Inside a conical lampshade, a flat steel bracket has to be clamped against the curved wall. Between them goes this spacer, on a 10 mm stem with two flats 8.5 mm apart that run along the shade's length. On the wall side it meets a thin toothed washer, 18 mm across, bent to the shade; at the stem the washer's surface is a cone of 9.5 degrees half angle with a radius of about 38 mm. On the other side lies the bracket, 22 mm wide. The clamp must stay tight under 1.1 N·m from the shade, and the shade's earth current passes through the spacer. It works indoors beside an LED bulb, and 5,000 are needed a year.

One face is flat and the other follows a cone, which would be slow to machine but costs nothing extra in a die. So it is a zinc die casting, parted on the flat face.

It is 16 mm across, inside the edges of both washer and bracket. At the middle it is 2 mm thick. The crown falls away by about 0.8 mm at the sides, where some 1.2 mm remains, enough to cast soundly. The crown spreads the nut's force over the bent washer; a flat spacer would touch it only at two edges and dent the thin shade.

The hole is 10.3 mm with flats 8.7 mm apart, 0.1 mm clear of the stem on each side. That keeps the crown in line with the shade while the nut is tightened. The zinc is left bare, because any coat would sit in the earth path.

CAD program (FreeCAD, mm):

```python
"""Inner saddle. A washer, crowned to the shade's inside."""

import FreeCAD as App
import Part
from FreeCAD import Vector
from math import cos, radians, tan

STEM_HOLE = 10.3
STEM_HOLE_FLATS = 8.7
SADDLE_D = 16
INNER_SADDLE_T = 2
DOME_R = 37
SHADE_L = 185
FLARE = 9.5
HOLE_Z = 50
SHADE_T = 1
TOOTHED_T = 0.5


def shade_radius(z, dome_r=DOME_R):
    """Radius of the cone that leaves the dome on a tangent."""
    return dome_r / cos(radians(FLARE)) + (z - DOME_R) * tan(radians(FLARE))


BRACKET_SEAT = SHADE_T + TOOTHED_T + INNER_SADDLE_T
SIDE_HOLE = App.Placement(
    Vector(-shade_radius(HOLE_Z), 0, HOLE_Z),
    App.Rotation(Vector(0, 1, 0), 90 - FLARE),
)


def double_d(d, flats, height):
    """A round hole with two flats, which keys the spacer to the stem."""
    flat_sides = Part.makeBox(2 * d, flats, height, Vector(-d, -flats / 2, 0))
    return Part.makeCylinder(d / 2, height).common(flat_sides)


def shade_cone(dome_r):
    """The shade's form above the dome."""
    end = SHADE_L + DOME_R
    return Part.makeCone(
        shade_radius(DOME_R, dome_r),
        shade_radius(end, dome_r),
        SHADE_L,
        Vector(0, 0, DOME_R),
    )


def saddle_blank(height):
    return Part.makeCylinder(SADDLE_D / 2, height).cut(
        double_d(STEM_HOLE, STEM_HOLE_FLATS, height)
    )


def shade_inside(inset):
    """The room in the shade, less an inset, seen from the bracket's seat."""
    seat = App.Placement(
        Vector(0, 0, BRACKET_SEAT), App.Rotation(Vector(1, 0, 0), 180)
    )
    form = shade_cone(DOME_R - SHADE_T - inset)
    form.Placement = seat.multiply(SIDE_HOLE.inverse())
    return form


result = saddle_blank(BRACKET_SEAT).common(shade_inside(TOOTHED_T))
Part.show(result)
```
